A drone needs a three-blade propeller, 330 mm across with 229 mm pitch, that turns anticlockwise seen from above and gives 60 N at 9,700 rpm for about 1.4 N m. Its hub stands on a flat 18 mm seat with six shallow grip grooves, is centred by a 5.95 mm pilot, and is clamped by an M6 flange nut, 14.2 mm across, whose thread begins 12 mm above the seat, so the hub may be 13 to 17 mm high. Plan for 1,000 a year, all alike and cheap enough to replace after a crash.

Twisted blades that must match one another are work for a mould, and glass-filled nylon gives them stiffness and toughness. From 75 mm radius outward the blade angle follows the pitch: 26 degrees there, 17.5 at 115 mm. The chord is widest, 26 mm, at 75 mm radius, and the blade thins from about 4.6 mm near the hub to 0.9 mm at the tip.

At 9,700 rpm I estimate about 50 N of thrust and a pull of some 640 N on each blade, so the 60 N and the strength both need a test. A 1.5 mm blend eases each root into the hub, and a spoke about 4 mm wide backs it.

The hub is 23 mm across and 14 mm high. Six pockets from below avoid a thick lump that would sink as it cools. Sides and pockets have 1 degree of draft. The hub narrows upward, but only the lower mould half can reach the side under each blade, and a side that narrowed upward there too would catch it by about 0.1 mm. So under each blade the side widens upward by 1 degree, from 23.1 mm across at the underside. It covers the foot of the root's blend by up to 0.4 mm, and the model below has a sharp inside corner along that line. The mould's edge there must be rounded to 1 mm, so that no such corner is left at the root. The bore is reamed to 6 mm after moulding, so it centres on the pilot.

The model, in build123d:

```python
"""Propeller CCW."""

import math
from build123d import *

SHAFT = 6
HUB_D, HUB_H, HUB_DRAFT = 23, 14, 1
HUB_HOLE, HUB_HOLE_CIRCLE = 3, 15.5
POCKET_INNER, POCKET_OUTER, POCKET_RIB, POCKET_SPOKE, HUB_SKIN = 5.6, 9.4, 1.6, 4.4, 2.5
BLADES, ROOT_BLEND = 3, 1.5
UNDER_STEP, UNDER_MORE, UNDER_LEAN = 0.05, 0.12, 1  # side under a blade: step out from the hub, reach past the blade's edges in chords, lean of its ends
EDGE = 0.8  # land of the leading and trailing edge
BLADE_ROWS = ((5.5, 4.9, 9.5, 14, 31, 5.6), (20, 5.8, 11, 18, 33.5, 4.8), (36, 7.1, 12.3, 22.5, 34.5, 3.9), (55, 8.2, 13.2, 25.5, 31.5, 3.2), (75, 9, 13.6, 26, 26, 2.7),
              (95, 9.2, 13.6, 24, 21, 2.4), (115, 8.8, 13.3, 20.5, 17.5, 2.1), (135, 7.7, 12.7, 16.5, 15, 1.8), (150, 6.6, 12.1, 13, 13.5, 1.5), (158, 5.5, 11.7, 10.5, 13, 1.3),
              (162.5, 3.4, 11.2, 7.5, 13, 1.1), (165, 0, 10.4, 3.5, 13, 0.9))
UP = (Align.CENTER, Align.CENTER, Align.MIN)


def polar(radius, angle):
    return radius * math.cos(math.radians(angle)), radius * math.sin(math.radians(angle))


def chord_point(row, along, lift=0.0):
    """The point (y, z) at a fraction of a section's chord, lifted straight up from it."""
    _, y, z, chord, angle, _ = row
    back, down = polar(along * chord, angle)
    return y - back, z - down + lift


def blade():
    """One blade along +x, for a propeller that turns anticlockwise."""
    with BuildPart() as part:
        for row in BLADE_ROWS:
            depth = row[5] / math.cos(math.radians(row[4])) - EDGE
            upper = [chord_point(row, u, EDGE / 2 + k * depth) for u, k in ((0, 0), (0.04, 0.7), (0.45, 1.2), (1, 0))]
            lower = [chord_point(row, u, -EDGE / 2 - k * depth) for u, k in ((0, 0), (0.04, 0.5), (0.4, 0.1), (1, 0))]
            with BuildSketch(Plane.YZ.offset(row[0])):
                with BuildLine():
                    Bezier(*upper)
                    Line(upper[-1], lower[-1])
                    Bezier(*reversed(lower))
                    Line(lower[0], upper[0])
                make_face()
        loft()
    return part.part


def hub_cores():
    """Six pockets from below, one on each side of the spoke that backs a blade, with a small hole through the skin over each."""
    lean, sector = math.tan(math.radians(HUB_DRAFT)), 180 / BLADES
    with BuildPart() as pair:
        for z, more in ((0, lean * (HUB_H - HUB_SKIN)), (HUB_H - HUB_SKIN, 0)):
            with BuildSketch(Plane.XY.offset(z)) as section:
                Circle(POCKET_OUTER + more)
                Circle(POCKET_INNER - more, mode=Mode.SUBTRACT)
                Polygon((0, 0), (HUB_D, 0), polar(HUB_D, sector), align=None, mode=Mode.INTERSECT)
                Rectangle(HUB_D, POCKET_SPOKE - 2 * more, mode=Mode.SUBTRACT)
                Rectangle(HUB_D, POCKET_RIB - 2 * more, rotation=sector, mode=Mode.SUBTRACT)
                fillet(section.vertices(), 1.2)
        loft(ruled=True)
        with Locations((*polar(HUB_HOLE_CIRCLE / 2, sector / 2), HUB_H - HUB_SKIN)):
            Cone(HUB_HOLE / 2 + HUB_SKIN * lean, HUB_HOLE / 2, HUB_SKIN, align=UP)
        mirror(about=Plane.XZ)
    with BuildPart() as cores:
        with PolarLocations(0, BLADES):
            add(pair.part)
    return cores.part


def under_blade():
    """The hub's side under one blade. It widens upward, as only the lower mould half reaches it, and its ends lean so that the halves close on a slope."""
    foot = HUB_D / 2 + UNDER_STEP
    (front, high), (back, low) = [chord_point(BLADE_ROWS[0], along, EDGE / 4) for along in (-UNDER_MORE, 1 + UNDER_MORE)]
    with BuildPart() as side:
        Cone(foot, foot + HUB_H * math.tan(math.radians(HUB_DRAFT)), HUB_H, align=UP, rotation=(0, 0, 180))
        with BuildSketch(Plane.YZ.offset(BLADE_ROWS[0][0])):
            Polygon((back - UNDER_LEAN, 0), (front + UNDER_LEAN, 0), (front, high), (back, low), align=None)
        extrude(amount=HUB_D, mode=Mode.INTERSECT)
    return side.part


def propeller_skin():
    with BuildPart() as skin:
        Cone(HUB_D / 2, HUB_D / 2 - HUB_H * math.tan(math.radians(HUB_DRAFT)), HUB_H, align=UP, rotation=(0, 0, 180 / BLADES))
        with PolarLocations(0, BLADES):
            add(blade())
        fillet([edge for edge in skin.edges().filter_by(GeomType.BSPLINE) if math.hypot((edge @ 0.5).X, (edge @ 0.5).Y) < HUB_D / 2], ROOT_BLEND)
        with PolarLocations(0, BLADES):
            add(under_blade())  # sharp here where it meets the blend: the mould's edge there must be rounded to 1 mm
    return skin.part


with BuildPart() as propeller:
    add(propeller_skin())
    add(hub_cores(), mode=Mode.SUBTRACT)
    Hole(SHAFT / 2)  # reamed: it centres the propeller on the shaft's pilot

result = propeller.part
```
